Two uprights form the sides of a reclining backrest frame; design one that fits either side. Distances are from the hip hinge, whose axis lies on the upright's centre line, 15 mm behind the cushion's mounting plane.

- Cross tubes, 50 wide and 30 deep, butt against the inner side at 32 to 82 mm and 695 to 745 mm, flush with the mounting plane.
- The cushion's M6 threads are at 165 and 660 mm; the bolts go in from behind.
- A rear cover is fixed from the side by 4.2 mm self-tapping screws at 120 and 385 mm, 19 mm behind the mounting plane. It leaves 40 mm of depth.
- An armrest bearing is welded to the inner side at 243 mm. It pushes towards the hinge with 5 kN, 35 mm behind the centre line.

The patient adds 440 N at 350 mm. We build 600 a year.

The cross tubes are 30 mm deep, so a 30 x 30 x 2 mm tube in S355 meets them flush at front and back and leaves 10 mm to the cover. It runs from 32 to 745 mm and ends level with their outer edges.

The weakest place is the lower cushion bolt at 165 mm. The armrest's push passes 24 mm behind the centre line there and gives 119 N m; the patient adds 440 N × 185 mm = 81 N m. With the holes taken out of the section, that comes to about 180 MPa.

Each bolt has a 7 mm hole through both walls, opened to 12 mm in the rear one. The head passes inside and clamps the front wall, so tightening cannot crush the tube. The 3.4 mm pilots for the cover go through both side walls, which makes left and right the same part. Sawing and drilling are all it needs before welding and powder coating.

CAD program (OpenSCAD, mm):

```openscad
// Back tube.

$fn = 96;

MEDIUM = [30, 30, 2, 3];  // wide, high, wall, corner radius
BOLT_HOLE = 7;
HEAD_HOLE = 12;  // M6; its head passes the near wall of a tube and clamps the far one
PILOT = 3.4;
DECK = 15;
EYE_REACH = 32;
BACK_END = 745;
BACK_BOLTS = [165, 660];
BACK_SCREWS = [120, 385];
SCREW_DROP = 19;

module rounded_rect(wide, high, r) {
    offset(r = r)
        offset(delta = -r)
            square([wide, high], center = true);
}

module tube(section, start, end) {
    wide = section[0];
    high = section[1];
    wall = section[2];
    r = section[3];

    translate([start, 0, 0])
        rotate([90, 0, 90])
            linear_extrude(height = end - start)
                difference() {
                    rounded_rect(wide, high, r);
                    rounded_rect(wide - 2 * wall, high - 2 * wall, r - wall);
                }
}

module bolt_holes() {
    for (x = BACK_BOLTS)
        translate([x, 0, 0])
            cylinder(h = MEDIUM[1] + 4, d = BOLT_HOLE, center = true);
}

module head_holes() {
    for (x = BACK_BOLTS)
        translate([x, 0, -MEDIUM[1] / 2])
            cylinder(h = 8, d = HEAD_HOLE, center = true);
}

module screw_holes() {
    for (x = BACK_SCREWS)
        translate([x, 0, DECK - SCREW_DROP])
            rotate([90, 0, 0])
                cylinder(h = 34, d = PILOT, center = true);
}

difference() {
    tube(MEDIUM, EYE_REACH, BACK_END);
    bolt_holes();
    head_holes();
    screw_holes();
}
```
